Please design the plate that holds a lithium pack down in a pool robot's dry pod and carries the control board above it. Datum: the tops of four posts, z up, at x ±34 and y ±20. The posts are 7.6 mm thick at the top and have pilot holes for 2.9 mm screws.

The pack, 55.5 x 70 mm and 310 g, ends 2 mm below the datum, with foam in between that pushes up on you. The board is 80 x 56 mm, has 3.2 mm holes over the posts, and must lie at z 6 so that its soldered pins stay clear. One set of screws should hold everything. The pod is 118 mm across inside, and wires pass on all sides. Parcel drops throw the pack against you. Near the cells nothing may feed a fire. 50,000 a year.

The pack sets the material: flame-retardant ABS, rated V0, injection moulded.

The plate is 80 x 56 mm, the board's own outline, so it shields the whole underside of the board from the pack and leaves the space round it to the wires. Its floor is 2 mm thick. A rim, about 1.5 mm wide, rises another 1.5 mm along the edge and stiffens it against the foam's push and the knock of a drop, for little plastic.

Four bosses, 6.6 mm across, stand on the floor over the posts and end at z 6. The board rests on them, with 4 mm of air above the floor for its soldered pins. Holes of 3.3 mm run right through, so one screw at each corner clamps board, plate and post together. The underside is flat, which gives the foam a clean face to stick to.

The part in build123d (millimetres):

```python
"""Battery clamp, drawn at its place in the robot: the posts' tops, z 0 in the brief, lie at z 78 here (HOLD_Z)."""

import math
from build123d import *

DRAFT = 1
CLEAR_D = 3.3
BOSS_D = 7
BALLAST_T = 4
BALLAST_PLATES = 5
BALLAST_Z = 6
BALLAST_TOP = BALLAST_Z + BALLAST_PLATES * BALLAST_T
CRADLE_Z, TRAY_T = BALLAST_TOP + 9, 2
CELL_D = 18.5
PAD_SET = 2
PACK_Z = CRADLE_Z + TRAY_T + PAD_SET
HOLD_Z = PACK_Z + 2 * CELL_D + PAD_SET
BOARD_L = 80
BOARD_W = 56
BOARD_Z = HOLD_Z + 6
BOARD_X, BOARD_Y = 34, 20
VIA = "via"


def level(z):
    return Plane.XY.offset(z)


def figure(points, plane=Plane.XY):
    """A face through corners (u, v) or (u, v, radius); (u, v, VIA) is a point on an arc between its neighbours."""
    if sum(p[0] * q[1] - q[0] * p[1] for p, q in zip(points, [*points[1:], points[0]])) < 0:
        points = points[::-1]
    runs = []
    for k, p in enumerate(points):
        here, before, after = (Vector(*q[:2]) for q in (p, points[k - 1], points[(k + 1) % len(points)]))
        if len(p) == 2 or not p[2]:
            runs.append([here])
        elif p[2] == VIA:
            runs.append([before, here, after])
        else:
            a, b = (before - here).normalized(), (after - here).normalized()
            half = math.acos(a.dot(b)) / 2
            reach, sag = p[2] / math.tan(half), p[2] / math.sin(half) - p[2]
            runs.append([here + a * reach, here + (a + b).normalized() * sag, here + b * reach])
    edges = []
    for run, following in zip(runs, runs[1:] + runs[:1]):
        if len(run) == 3:
            edges.append(Edge.make_three_point_arc(*run))
        if (run[-1] - following[0]).length > 1e-6:
            edges.append(Edge.make_line(run[-1], following[0]))
    return plane * Face(Wire(edges))


def block(u0, u1, v0, v1, plane=Plane.XY, r=0):
    return figure([(u0, v0, r), (u1, v0, r), (u1, v1, r), (u0, v1, r)], plane)


def discs(d, plane=Plane.XY, places=((0, 0),)):
    return [plane * (Pos(*p) * Face(Wire.make_circle(d / 2))) for p in places]


def corners(x, y):
    return [(x, y), (-x, y), (-x, -y), (x, -y)]


BOARD_POSTS = corners(BOARD_X, BOARD_Y)

with BuildPart() as clamp:
    extrude(block(-BOARD_L / 2, BOARD_L / 2, -BOARD_W / 2, BOARD_W / 2, level(HOLD_Z), 5), TRAY_T + 1.5, taper=2)
    extrude(block(1.6 - BOARD_L / 2, BOARD_L / 2 - 1.6, 1.6 - BOARD_W / 2, BOARD_W / 2 - 1.6, level(HOLD_Z + TRAY_T), 3.4), 2, mode=Mode.SUBTRACT)
    extrude(discs(BOSS_D - 0.4, level(HOLD_Z + TRAY_T), BOARD_POSTS), BOARD_Z - HOLD_Z - TRAY_T, taper=DRAFT)
    extrude(discs(CLEAR_D, level(HOLD_Z), BOARD_POSTS), BOARD_Z - HOLD_Z, taper=-DRAFT, mode=Mode.SUBTRACT)

result = clamp.part
```
